- Job: one of the two side plates of an inner link in a drive chain. It carries half the chain's pull from one hinge bush to the next.
- Datum: the midpoint between the bushes. Their centres lie 19.05 mm to either side, and each bush is 18.59 mm across, hard and ground.
- The plate must stay fast on both bushes, without turning or creeping sideways. Nothing else holds it.
- Across the chain, the two plates of a link stand 25.5 mm apart, and the bushes are 37.7 mm long. The bush ends must not lie below the plates' outer faces.
- Height: 33.4 mm at most, and no more than 16.7 mm beyond either bush centre.
- Load on this plate: 13.35 kN, repeated; it must not break below 80 kN.
- Surroundings: outdoors, dusty, oiled.
- 400,000 a year, with no machining time for single plates.

The width leaves (37.7 - 25.5) / 2 = 6.1 mm for the plate, so it is 6 mm thick and its strength must come from the steel. C45 hardened through to about 1,320 MPa gives (32.5 - 18.5) x 6 x 1,320 = 111 kN beside a hole, against the 80 kN asked.

The plate is blanked from strip in a progressive die. Each hole is pierced small, then shaved and drifted to 18.50 mm, so that the bush is 0.09 mm tight in a clean wall. The die also sets the 38.1 mm between holes.

The outline is two round eyes, 32.5 mm across, joined by hollow arcs tangent to both. The 23 mm waist still has 138 mm² of section, against 84 mm² beside a hole, so the arcs save weight and cost no strength. Tumbling rounds the outer edges to 0.4 mm and the hole edges to 0.2 mm. Black oxide and oil hold off rust. Fatigue at the hole edges has to be tested.

CAD program (FreeCAD, mm):

```python
"""Inner plate."""

import math

import FreeCAD as App
import Part
from FreeCAD import Vector

PITCH = 38.1
PLATE_HEIGHT = 32.5
PLATE_WAIST = 23
PLATE_EDGE_R = 0.4  # as much of the edge's roll as tumbling gives
HOLE_EDGE_R = 0.2  # tumbled
INNER_T = 6
INNER_HOLE = 18.5


def plate_outline(pitch):
    """The figure of eight: two eyes and two hollow arcs."""
    waist_r = (pitch**2 + PLATE_WAIST**2 - PLATE_HEIGHT**2) / (4 * (PLATE_HEIGHT - PLATE_WAIST))  # tangent to both eyes
    eye = pitch / 2
    waist, tip = PLATE_WAIST / 2, eye + PLATE_HEIGHT / 2
    angle = math.atan2(waist + waist_r, -eye)
    x = eye + PLATE_HEIGHT / 2 * math.cos(angle)
    y = PLATE_HEIGHT / 2 * math.sin(angle)
    arcs = [
        Part.Arc(Vector(x, -y, 0), Vector(tip, 0, 0), Vector(x, y, 0)),
        Part.Arc(Vector(x, y, 0), Vector(0, waist, 0), Vector(-x, y, 0)),
        Part.Arc(Vector(-x, y, 0), Vector(-tip, 0, 0), Vector(-x, -y, 0)),
        Part.Arc(Vector(-x, -y, 0), Vector(0, -waist, 0), Vector(x, -y, 0)),
    ]
    return Part.Wire([arc.toShape() for arc in arcs])


pitch = PITCH
thickness = INNER_T
hole_d = INNER_HOLE

plate = Part.Face(plate_outline(pitch)).extrude(Vector(0, 0, thickness))
outer_edges = [e for e in plate.Edges if isinstance(e.Curve, Part.Circle)]
plate = plate.makeFillet(PLATE_EDGE_R, outer_edges)

for x in (-pitch / 2, pitch / 2):
    plate = plate.cut(Part.makeCylinder(hole_d / 2, thickness, Vector(x, 0, 0)))
rims = [
    e for e in plate.Edges
    if isinstance(e.Curve, Part.Circle) and abs(e.Curve.Radius - hole_d / 2) < 1e-6
]
plate = plate.makeFillet(HOLE_EDGE_R, rims)

result = plate
Part.show(result)
```
